Keeps the front pane on a small underwater camera. All sizes are from the lens axis.

- The pane is acrylic, 26 across and 3 thick, has no holes, and must not be loaded by screws.
- It lies on an O-ring of 1.5 mm cord, 22.5 in mean diameter, let into a flat on the camera's body.
- The flat is 30.2 wide and reaches from 17 below to 16 above the axis, with M2 threads, 3.8 deep, at (±11.5, ±11.5).
- Behind the pane are the lens and a ring of lamps, 18.8 across, which must shine out freely.
- Water at 5 bar outside; drinking water, rinsed after use.
- 150 a year.

Water presses the pane inward, onto the body. The bezel only has to keep the O-ring squeezed, so a thin lip is enough.

It is a 30 mm square, 5 mm thick, which just fits the flat's width. I mill it from flat 6061 bar in two set-ups. From behind, a 26.3 mm seat, 3.05 to 3.10 mm deep, takes the whole thickness of the pane, so that the bezel comes down on the body itself. A seat of just 3 mm would have no depth to spare: a pane that is only 0.05 mm too thick would take the screws' load. I ask the pane's designer to have it faced to 3 ±0.05. That leaves a gap of 0 to 0.15 mm, so the screws can't load the acrylic. The O-ring's groove is 1.15 deep, so its cord still stays squeezed by at least 0.2 mm.

The lip that remains is 1.9 mm thick, with a 21 mm opening. That is wider than the lamps, and still covers 2.5 mm of the pane's rim, right over the O-ring, so the pane isn't bent.

Four 2.2 mm holes sit in the corners, where 2 mm of metal is left between them and the seat. An M2 x 8 screw then has 3 mm in the body's thread. The corners are rounded to 4 mm.

CAD program (CadQuery, mm):

```python
"""Camera bezel. Holds the pane by a lip, and is screwed down on the body itself."""

import cadquery as cq

CLEAR = {1.6: 1.8, 2: 2.2, 2.5: 2.7, 3: 3.4, 4: 4.5, 5: 5.5, 6: 6.6}
LENS_T = 3
FACE = (30, 30, 4)
FACE_T = 5
FACE_WAY = 21
PANE_D = 26
FACE_SEAT = PANE_D + 0.3
FACE_DEEP = LENS_T + 0.075  # make it 3.05 to 3.10, so that the screws can't clamp a pane of 3 +-0.05
FACE_SCREWS = [(x, z) for x in (-11.5, 11.5) for z in (-11.5, 11.5)]

w, h, r = FACE

bezel = (
    cq.Workplane("XY")
    .box(w, h, FACE_T, centered=(True, True, False))
    .edges("|Z")
    .fillet(r)
    .faces(">Z")
    .workplane(origin=(0, 0, FACE_T))
    .hole(FACE_WAY)
    .faces("<Z")
    .workplane(origin=(0, 0, 0))
    .circle(FACE_SEAT / 2)
    .cutBlind(-FACE_DEEP)
    .faces(">Z")
    .workplane(origin=(0, 0, FACE_T))
    .pushPoints(FACE_SCREWS)
    .hole(CLEAR[2])
)

result = bezel
```
